- Job: link between the roll joint and the wrist's pitch joint of a therapy robot arm.
- Datum: x runs along the roll axis from the link's inner end face; y is across.
- Inner end: takes a flange spigot of 59.9 mm, 12 mm long, with six radial M3 threads at x = 6 (30, 80, 150, 210, 270 and 330° from +y toward +z). The next housing is 72 mm across and ends 2 mm away. A sealing band 12 wide and 1 thick covers the screws.
- Outer end: the pitch axis lies along y at x = 278. The joint's output end is at y = +20. Its drive has a 65.9 mm flange seated 22 mm deep, six M3 screws on a 60 mm circle, a 3 mm pin on the same circle (22.5° from -x toward +z) that stands 3.5 mm out of the flange into the link, and a 54 mm body behind.
- A 72 mm cap closes the drive's rear at y = -58, 78 mm from the output end and tilted 9°.
- A flat lead 5 mm wide runs inside from joint to joint.
- Load: 28 N m of bending at the inner end.
- Wiped with disinfectant. 150 a year.

A hollow limb that runs into a cross barrel suits a casting: milling could not reach the inside, and 150 a year won't pay for a die. I use A356, sand cast round one core and parted on the plane of both axes.

The limb narrows from 72 mm at the socket to about 56 × 57 mm at its waist. With 4 mm walls the waist has a section modulus near 8,000 mm³, so 28 N m gives under 4 MPa; the wall is what the casting needs. The limb's middle also drifts about 20 mm sideways, to meet the barrel near the middle of its length.

Only the ends are machined, from 2 mm of stock, or 3 mm under the band. The socket is bored to 60 mm, with countersunk screw holes in a seat turned to 70 mm for the band. The barrel is bored to 66 mm down to a ledge, which takes the drive's screws and has a 55 mm hole for its body. The far end is faced at 9° for the cap.

The band's seat gets its stock from a collar. The limb alone is 72 mm across at the end face and tapers, so the cut would take 1 mm at most there and half a millimetre or less at x = 12, and rough skin could stay under the band. The socket is therefore cast 76 mm across as far as x = 14, and slopes down to the limb at 45°. It is turned to 70 mm under the band and 72 mm behind it, where the cut runs out on the slope at x = 16, so the band lies flush. A 74 mm collar would leave only 1 mm to turn behind the band.

The model, in CadQuery:

```python
"""Forearm. J3, J4 and J5 are the axes of elbow, roll and wrist pitch.

x = 0 is on J3: the brief's datum, on J4 at the inner end face, is at x = 102, y = 26.
"""

import math
import cadquery as cq

FOREARM = 380  # J3 to J5
FOREARM_Y = 26  # J4
ROLL_SEAM = 100  # J3 to the end of the elbow housing
WRIST_Y = 46  # output end of the forearm's barrel
SEAM = 2  # between the ends of two links
SPIGOT = 12  # of an output flange, in the next link
FIT = 0.1  # play of a pilot
LEAD_IN = 0.5
CASE_PIN_D = 3  # clocks reducer, motor case and link
KEYED = 10  # one screw of a seam is so far off its pitch, and the link goes on in one position only

# Size 14 module
GEAR_FLANGE, CASE_FLANGE, HIGH = 6, 5, 17
FLANGE_D, SPIGOT_D = 66, 60
PCD, BOLTS, SPARE = 60, 8, 4
SCREW, SCREW_PITCH, SCREW_LONG = 3, 0.5, 16
RADIAL_AT = [30 + 60 * k - KEYED * (k == 1) for k in range(6)]
RADIAL_CLEAR = 3.4
SUNK_HEAD = 6.72  # ISO 10642
SEAT_DEPTH = HIGH + CASE_FLANGE
LEDGE_BORE = 55

CAST_WALL = 4
CAST_STOCK = 2  # on each machined face; the band's seat has BAND_T more
CORE_R = 2
LEDGE = 12  # the ring that a module is bolted to
BAND_T = 1
COLLAR_PAST = 2  # the socket's cast collar is full so far behind the band, and then slopes down at 45 degrees
RUN_OUT = 11  # a machined end clears this much more than its diameter
BARREL_D, BARREL_SEAT, SEAT_TILT, BARREL_TOP = 72, 78, 9, 94
ROLL_D = 72
BLEND = 3
FOREARM_ROWS = [(102, -10, 62, 72), (158, -7, 57, 64), (213, -5, 51, 57), (269, -10, 46, 58), (324, -22, 42, 63), (380, -27, 38, 64)]

ROLL_SOCKET = cq.Plane((ROLL_SEAM + SEAM, FOREARM_Y, 0), (0, 1, 0), (1, 0, 0))
PITCH_END = cq.Plane((FOREARM, WRIST_Y, 0), (-1, 0, 0), (0, -1, 0))  # z toward the cap and x toward the limb


def polar(radius, angle, z=0.0):
    return (radius * math.cos(math.radians(angle)), radius * math.sin(math.radians(angle)), z)


def drill_point(d):
    return d / 2 / math.tan(math.radians(59))


def turn(outline, at):
    """Revolves an outline of (diameter, z) about the z axis of a location."""
    body = cq.Workplane("XZ").polyline([(d / 2, z) for d, z in outline]).close().revolve(360, (0, 0, 0), (0, 1, 0))
    return cq.Workplane(obj=body.val().moved(at))


def oval(x, y, width, height):
    """An upright oval section."""
    points = []
    for k in range(16):
        t = math.radians(360 * k / 16)
        points.append(cq.Vector(x, y + width / 2 * math.cos(t), height / 2 * math.sin(t)))
    return cq.Wire.assembleEdges([cq.Edge.makeSpline(points, periodic=True, parameters=list(range(17)))])


def limb(rows, wall=0.0):
    sections = [oval(x, (y0 + y1) / 2, y1 - y0 - 2 * wall, height - 2 * wall) for x, y0, y1, height in rows]
    return cq.Workplane(obj=cq.Solid.makeLoft(sections))


socket_at = cq.Location(ROLL_SOCKET)
pitch_at = cq.Location(PITCH_END)
rows = [(ROLL_SEAM + SEAM - CAST_STOCK, *FOREARM_ROWS[0][1:]), *FOREARM_ROWS[1:]]

# Barrel, with a tilted seat for its cap
cap_seat = cq.Plane(pitch_at * cq.Location((0, 0, BARREL_SEAT), (0, 1, 0), -SEAT_TILT))
above_seat = cq.Workplane(cap_seat).rect(2 * BARREL_D, 2 * BARREL_D).extrude(BARREL_D)
barrel = cq.Workplane(PITCH_END).circle(BARREL_D / 2).extrude(BARREL_TOP).cut(above_seat)

# A limb and its barrel as one, with a blend where they meet
outside = (
    limb(rows)
    .union(barrel)
    .edges(cq.selectors.BoxSelector((340, -30, -35), (379, 44, 35), boundingbox=True))
    .fillet(BLEND)
)

# collar: stock for the band's seat and shoulder
collar_d, collar_end = ROLL_D + 2 * CAST_STOCK, SPIGOT + COLLAR_PAST
collar = turn(
    [(0, -CAST_STOCK), (collar_d, -CAST_STOCK), (collar_d, collar_end), (collar_d - 12, collar_end + 6), (0, collar_end + 6)],
    socket_at,
)
outside = outside.union(collar)

# Room in the barrel, behind the ledge
room_d, ledge_d, ledge_end = BARREL_D - 2 * CAST_WALL, LEDGE_BORE - 2 * CAST_STOCK, SEAT_DEPTH + LEDGE
barrel_room = (
    turn(
        [(0, ledge_end), (ledge_d, ledge_end), (room_d, ledge_end + (room_d - ledge_d) / 4), (room_d, BARREL_TOP), (0, BARREL_TOP)],
        pitch_at,
    )
    .edges("%CIRCLE")
    .edges(">>Y[1]")
    .fillet(CORE_R)
)

# The closed part of the barrel and the socket's ring, which the limb's hollow must leave standing
barrel_nose = cq.Workplane(PITCH_END).circle(BARREL_D / 2 - 0.7).extrude(SEAT_DEPTH + LEDGE + 1)
socket_ring = cq.Workplane(ROLL_SOCKET).workplane(offset=SPIGOT + 1).circle(ROLL_D / 2).extrude(-2 * SPIGOT)
room = limb(rows, CAST_WALL).cut(barrel_nose).cut(socket_ring).union(barrel_room)

link = outside.cut(room)

# Module's seat and ledge
link = link.cut(turn(
    [(0, 0), (FLANGE_D + 2 * LEAD_IN, 0), (FLANGE_D, LEAD_IN), (FLANGE_D, SEAT_DEPTH),
     (LEDGE_BORE, SEAT_DEPTH), (LEDGE_BORE, SEAT_DEPTH + LEDGE + 2), (0, SEAT_DEPTH + LEDGE + 2)],
    pitch_at,
))

# Tapped holes in the ledge, drilled three pitches deeper than their thread
thread = SCREW_LONG - GEAR_FLANGE - CASE_FLANGE + 1
tap_d, tap_depth = SCREW - SCREW_PITCH, thread + 3 * SCREW_PITCH
tapped = [(0, -0.5), (SCREW, -0.5), (SCREW, thread), (tap_d, thread), (tap_d, tap_depth), (0, tap_depth + drill_point(tap_d))]
for k in range(BOLTS):
    if k % SPARE:
        link = link.cut(turn(tapped, pitch_at * cq.Location(polar(PCD / 2, 360 * k / BOLTS, SEAT_DEPTH))))

# Case pin
pin_d = CASE_PIN_D + FIT
link = link.cut(turn(
    [(0, -0.5), (pin_d, -0.5), (pin_d, 5), (0, 5 + drill_point(pin_d))],
    pitch_at * cq.Location(polar(PCD / 2, -180 / BOLTS, SEAT_DEPTH)),
))

# Roll socket, with the band's seat
wide, out = ROLL_D + RUN_OUT, -CAST_STOCK - 1
band = ROLL_D - 2 * BAND_T
past = SPIGOT + COLLAR_PAST + 2 * CAST_STOCK  # the cut behind the band runs out on the collar's slope
link = link.cut(turn(
    [(0, out), (wide, out), (wide, past), (ROLL_D, past), (ROLL_D, SPIGOT), (band, SPIGOT), (band, 0),
     (SPIGOT_D + 2 * LEAD_IN, 0), (SPIGOT_D, LEAD_IN), (SPIGOT_D, SPIGOT + 1.5), (0, SPIGOT + 1.5)],
    socket_at,
))

# Radial countersunk screws; the countersink's cone runs on past the band's seat
sink = SUNK_HEAD + 0.6
radial_depth = (band - SPIGOT_D) / 2 + 0.5
radial = [(0, -0.5), (sink + 1, -0.5), (RADIAL_CLEAR, (sink - RADIAL_CLEAR) / 2),
          (RADIAL_CLEAR, radial_depth), (0, radial_depth + drill_point(RADIAL_CLEAR))]
inward = cq.Location((band / 2, 0, SPIGOT / 2), (0, 1, 0), -90)
screws = [turn(radial, socket_at * cq.Location((0, 0, 0), (0, 0, 1), angle) * inward).val() for angle in RADIAL_AT]
link = link.cut(cq.Compound.makeCompound(screws))

result = link
```
